At the back of a battery vehicle, two copper bars meet the spring contacts of a 48 V, 15 A wall charger. This part holds the bars and insulates them from the steel body.

The bars are 106 × 14 × 5 mm with 4 mm corner radii, lie level, and are centred 21 mm above and below the part's middle. Their faces must stand 1 mm proud of it. Each bar has M4 threads at 35 mm either side of its middle. Screws from behind fix and feed it through brass sleeves, 7 mm outside, cut to whatever length you need.

The part sits flush in a 127 × 64 mm wall opening with 3.5 mm corners. A steel plate 10 mm behind the wall's outer face carries it, with M5 clearance holes 24 mm either side of the middle, and an 86 × 16 mm slot centred behind each bar, which clears its live screws and washers. Expect warm contacts, repeated wiping and some road dirt. 300 a year.

Phenolic laminate insulates, stands the heat of a poor contact, and doesn't creep under screws as most thermoplastics do. At 300 a year it is milled from 10 mm sheet, with no mould.

The block is 126 × 63 mm, which leaves 0.5 mm all round in the opening, and its 10 mm thickness brings it flush. Two pockets 4 mm deep hold the 5 mm bars, so their faces stand 1 mm proud. The charger's wiping force goes first through the clamped sleeves, which from the centre meet their holes after 0.15 mm; the pocket walls back them up at 0.2 mm. The pockets have 0.2 mm of play each side, and their 4.2 mm corners suit an 8 mm cutter.

Below each pocket, 6 mm remains. Four 7.3 mm holes pass the brass sleeves, which carry current and clamping force, so the laminate isn't squeezed.

Two M5 screws hold the block from the front, countersunk on the centreline between the bars. Their heads stay about 8 mm from live copper.

The part in FreeCAD (millimetres):

```python
"""Charging block. Its back, on the steel plate, is z = 0; its front, flush with the wall, is z = 10; y is up."""

import FreeCAD as App
import Part
from FreeCAD import Vector

BLOCK = (126, 63, 10)
BLOCK_SCREW_X = 24
BAR, BAR_Y, BAR_SUNK, BAR_SCREW_X = (106, 14, 5), 21, 4, 35
CLEAR = {3: 3.4, 4: 4.5, 5: 5.5, 6: 6.6, 8: 9, 10: 11}
SUNK = 2.24  # ISO 10642 head over the thread
BOTH = (1, -1)


def grid(across, along, at=(0, 0)):
    return [(at[0] + i * across / 2, at[1] + j * along / 2) for i in (BOTH if across else (0,)) for j in (BOTH if along else (0,))]


def rounded_box(length, width, height, radius, at=(0, 0), z=0):
    """Box centred on at, standing on z, with its upright edges rounded."""
    box = Part.makeBox(length, width, height, Vector(at[0] - length / 2, at[1] - width / 2, z))
    return box.makeFillet(radius, [e for e in box.Edges if e.BoundBox.ZLength > height / 2])


def holes(points, d):
    """Through holes along z."""
    return [Part.makeCylinder(d / 2, BLOCK[2] + 2, Vector(x, y, -1)) for x, y in points]


def sunk_holes(points, m, z):
    head = SUNK * m / 2
    # a 90 degree cone is as high as its radius
    cones = [Part.makeCone(0, head, head, Vector(x, y, z - head)) for x, y in points]
    return holes(points, CLEAR[m]) + cones


SLEEVE_HOLE = 7.3

block = rounded_box(*BLOCK, 3)
for p in grid(0, 2 * BAR_Y):
    block = block.cut(rounded_box(BAR[0] + 0.4, BAR[1] + 0.4, BAR_SUNK, 4.2, p, BLOCK[2] - BAR_SUNK))
for tool in holes(grid(2 * BAR_SCREW_X, 2 * BAR_Y), SLEEVE_HOLE):
    block = block.cut(tool)
for tool in sunk_holes(grid(2 * BLOCK_SCREW_X, 0), 5, BLOCK[2]):
    block = block.cut(tool)

result = block.removeSplitter()
Part.show(result)
```
